Three faces of an ROV's hull meet at the lower starboard corner of its bow: side wall, front and belly. A removable cover is needed there. Measure x along the side wall from the shoulder line, height from the skid's soles, and depth inward from the wall's outer face.

- Seams with the side panels: x = 364 aft, height 1092 above.
- The front face meets the wall at x = 915.5, at 106° inside the hull.
- The belly is at height 970.
- The front panel and the floor begin about 107 mm deep.
- Neighbouring edges are rounded to 70 mm outside; the corner must run into them.
- The frame behind lies at a depth of 6 mm, with M8 threads for countersunk screws at (420, 1066) and (800, 1066).
- It sticks out at the hull's corner, so it must take knocks and be easy to replace.
- Two a year.

Three 70 mm rounds run together here into a ball, so a sheet can't simply be bent to it. Vacuum forming suits two a year: one cheap hollow form, then backing, trimming and drilling. ASA is tough enough for knocks and forms well.

The shell is 6 mm thick, to lie on the frame and flush with its neighbours; its inside rounds are 64 mm. Forming alone doesn't give that: a 6 mm sheet thins as it is drawn, and can lose half its thickness at the ball, just where the knocks land. The hollow form keeps the outside true, and the inside must be roughened and backed with glass cloth and epoxy until the shell is 6 mm thick all over. The underside slopes by 3° so that the shell leaves its form. It is at the belly's true height at the inner edge, and about 5 mm higher out at the wall, where the round hides most of it. At the aft seam a step of up to 1.8 mm is left, which shows mostly from below. So the corner as drawn doesn't quite run into the round behind it. The underside must be made level, and the form tilted by 3° in the machine instead, so that the shell leaves it inward and slightly upward.

I keep the piece small. It is trimmed 2 mm short of the seams at x = 364 and height 1092, and at a depth of 103 mm, so everything beyond it can be flat or singly bent sheet. Two countersunk seats in the flat of the wall hold it, and it comes away with two screws.

The model, in build123d:

```python
"""Chin corner starboard. The finished part has x along the wall from the shoulder line, y up from the skid's soles and z outward from the wall's outer face, so depth is -z."""

import math
from build123d import *

def sin(angle):
    return math.sin(math.radians(angle))


def cos(angle):
    return math.cos(math.radians(angle))


def tan(angle):
    return math.tan(math.radians(angle))


HALF, BELLY, TOP = 925, 970, 2170
MID = (BELLY + TOP) / 2
X_KNUCKLE = -820
X_SHOULDER = 620
X_CHEEK = 970
X_BOW = 1500
TAIL = 17
BOW = 16
FLARE = 20
DIHEDRAL = 22
FACET = 25
NOSE_HALF = HALF + (X_BOW - X_SHOULDER) * tan(FLARE)
KEEL = 1530
KEEL_HALF = 330
Z_CHIN_SEAM = 1092
SKIN, GAP = 6, 2
BILGE_R = 70
LIP = 103
STRAKE_DROP = 48
CAP_DRAFT = 3
CLEAR = {3: 3.4, 4: 4.5, 5: 5.5, 6: 6.6, 8: 9, 10: 11, 12: 13.5, 16: 17.5, 20: 22}


def tail_half(x):
    """Half the height of the tail wedge."""
    return TOP - MID - (X_KNUCKLE - x) * tan(TAIL)


def tail_bottom(x, above=0):
    return MID - tail_half(x) + above / cos(TAIL)


BOW_L = (X_BOW - X_SHOULDER) / cos(BOW)
U_CHEEK = (X_CHEEK - X_SHOULDER) / cos(BOW)
UP = (0, 0, 1)
FORE = (1, 0, 0)
STARBOARD = (0, -1, 0)
HANGING = (Align.CENTER, Align.CENTER, Align.MAX)
CUT = Mode.SUBTRACT


def spot(point, normal=UP, across=None):
    return Location(Plane(point, x_dir=across, z_dir=normal))


def on(place, points, z=0):
    return [place * Pos(x, y, z) for x, y in points]


def within(place, spots):
    return [place.inverse() * s for s in spots]


def grid(xs, ys):
    return [(x, y) for x in xs for y in ys]


def outline(*points, radius=0, mode=Mode.ADD):
    """A polygon in the open sketch; a corner is (x, y) or (x, y, radius)."""
    face = Face(Wire.make_polygon([p[:2] for p in points]))
    for p in points:
        if r := p[2] if len(p) > 2 else radius:
            face = face.fillet_2d(r, [min(face.vertices(), key=lambda v: math.dist((v.X, v.Y), p[:2]))])
    add(face, mode=mode)


def drill(spots, diameter, depth):
    """Holes from each spot along its -z."""
    if spots:
        with Locations(*spots):
            Cylinder(diameter / 2, depth, align=HANGING, mode=CUT)


def countersink(spots, thread, depth):
    """Seats for ISO 10642 screws."""
    drill(spots, CLEAR[thread], depth)
    with Locations(*spots):
        Cone(CLEAR[thread] / 2, 1.12 * thread, 1.12 * thread - CLEAR[thread] / 2, align=HANGING, mode=CUT)


def on_facet(wall, xs, x=0, slope=0):
    """Screw spots along a strake."""
    line = wall * Pos(x, TOP, 0) * Rot(0, 0, slope) * Pos(0, -STRAKE_DROP, 0) * Rot(FACET - 90, 0, 0)
    return on(line, [(s, 62) for s in xs])


def handed(part, port, about=Plane.XY):
    return mirror(part, about) if port else part


def side_plane(y):
    return spot((0, -y, 0), STARBOARD, FORE)


FLANK, NOSE_WALL = side_plane(HALF), side_plane(NOSE_HALF)
BOW_WALL = spot((X_SHOULDER, -HALF, 0), (sin(BOW), -cos(BOW), 0), (cos(BOW), sin(BOW), 0))
WING_WALL = spot((X_SHOULDER, -HALF, 0), (-sin(FLARE), -cos(FLARE), 0), (cos(FLARE), -sin(FLARE), 0))
VEE = spot((0, -KEEL_HALF, KEEL), (0, -sin(DIHEDRAL), -cos(DIHEDRAL)), FORE)
SKIN_SCREWS = {
    "Tail tip": on(FLANK, [(-2180, 1640), (-2180, 1500), (-2380, 1570)]),
    "Tail panel": on(FLANK, [(-2065, 1680), (-2065, 1530), (-1670, 1420), (-1670, 1790), (-1400, 1725), (-1080, 1725), (-870, 2035)]),
    "Bilge strip": on(FLANK, [(x, tail_bottom(x, 94)) for x in (-2040, -1690)]),
    "Tail door": on(FLANK, [(-1565, 1620), (-1565, 1320), (-1080, 1635), (-870, 1100), (-870, 1300)]),
    "Mid panel": on(FLANK, [(-770, 2050), (-170, 2050), (570, 2050), (-450, 1775), (300, 1775)]),
    "Mid door": on(FLANK, [(-770, 1085), (-770, 1300), (-450, 1690), (-170, 1085), (570, 1690), (570, 1085)]),
    "Bow door": on(BOW_WALL, [(50, 1690), (50, 1085), (315, 1085), (315, 1330)]),
    "Cheek": on(BOW_WALL, [(410, 1135), (410, 1310), (805, 1135), (812, 1480)]),
    "Chin corner": on(BOW_WALL, [(420, 1066), (800, 1066)]),
    "Wing skin": on(WING_WALL, [(70, 2055), (70, 1890), (870, 2055), (870, 1985)]),
    "Nose band": on(NOSE_WALL, [(x, 2064) for x in (1550, 2250)]),
    "Sonar hatch": on(VEE, grid((1560, 2005), (420, 880))),
    "Vee panel": on(VEE, grid((1560, 2100), (60, 330))),
    "Tail strake": on_facet(FLANK, (-130, -490, -850, -1210), X_KNUCKLE, TAIL),
    "Mid strake": on_facet(FLANK, (-700, -310, 80, 470)),
    "Wing strake": on_facet(WING_WALL, (90, 470, 840)),
    "Nose strake": on_facet(NOSE_WALL, (1570, 1900, 2230)),
}
SKIN_WALLS = {
    **dict.fromkeys(("Tail tip", "Tail panel", "Bilge strip", "Tail door", "Mid panel", "Mid door", "Tail strake", "Mid strake", "Tail frame", "Mid frame"), FLANK),
    **dict.fromkeys(("Bow door", "Cheek", "Chin corner"), BOW_WALL),
    **dict.fromkeys(("Wing skin", "Wing strake", "Wing frame"), WING_WALL),
    **dict.fromkeys(("Nose band", "Sonar hatch", "Nose strake", "Nose frame"), NOSE_WALL),
    "Vee panel": VEE,
}


def skin_seats(name):
    countersink(within(SKIN_WALLS[name], SKIN_SCREWS[name]), 8, SKIN)


def chin_corner_body(inside):
    """The bow's lower corner. It runs on past its trim lines."""
    deep = LIP + 40
    front = BOW_L - inside * tan(45 - BOW / 2)
    with BuildPart() as body:
        with BuildSketch(Plane.XZ.offset(-BELLY + 20)):
            outline((U_CHEEK - 40, -inside), (front, -inside), (front + (deep - inside) * tan(BOW), -deep), (U_CHEEK - 65, -deep))
        extrude(amount=-200)
        split(bisect_by=Plane((0, BELLY + inside, -LIP), z_dir=(0, cos(CAP_DRAFT), -sin(CAP_DRAFT))))
        split(bisect_by=Plane((0, Z_CHIN_SEAM + 30, 0), z_dir=(0, -cos(10), -sin(10))))
        fillet([e for e in body.edges() if e.center().Z > 1 - deep and e.center().Y < Z_CHIN_SEAM and e.center().X > U_CHEEK], BILGE_R - inside)
    return body.part


port = False

with BuildPart() as part:
    add(chin_corner_body(0))
    add(chin_corner_body(SKIN), mode=CUT)
    split(bisect_by=Plane((0, 0, -LIP)))
    split(bisect_by=Plane((U_CHEEK + GAP, 0, 0), z_dir=FORE))
    split(bisect_by=Plane((0, Z_CHIN_SEAM - GAP, 0), z_dir=STARBOARD))
    skin_seats("Chin corner")

result = handed(part.part, port)
```
